- Insulates the positive end of a cylindrical lithium-ion cell, where a live metal strip crosses the can's rim.
- Cell: 18.4 mm diameter with a 0.4 mm bevel at the rim. The can, rim included, is negative.
- Positive button: 8 mm diameter, central, 0.4 mm above the shoulder.
- The strip is 12 mm wide, lies flat on the button and is welded to it.
- The strip may be pressed toward the shoulder by hand during assembly.
- Two cells per pack: 600,000 a year.

The strip passes only 0.4 mm above a shoulder of the opposite polarity, so the ring has to be thinner than that and hard to pierce. I use adhesive-backed fish paper, 0.25 mm thick. It leaves 0.15 mm under the strip, so the strip still lies flat on the button for welding.

The outside diameter is 17.5 mm. The shoulder is flat up to 18.4 - 2 x 0.4 = 17.6 mm, so the ring covers nearly all of it without lifting over the bevel. The 10 mm hole leaves 1 mm round the button, which allows for hand placing and keeps the paper away from the weld. Both circles are cut by one steel-rule die.

The part in CadQuery (millimetres):

```python
"""Terminal ring."""

import cadquery as cq

RING_D, RING_HOLE, RING_T = 17.5, 10, 0.25

result = (
    cq.Workplane("XY")
    .circle(RING_D / 2)
    .circle(RING_HOLE / 2)
    .extrude(RING_T)
)
```
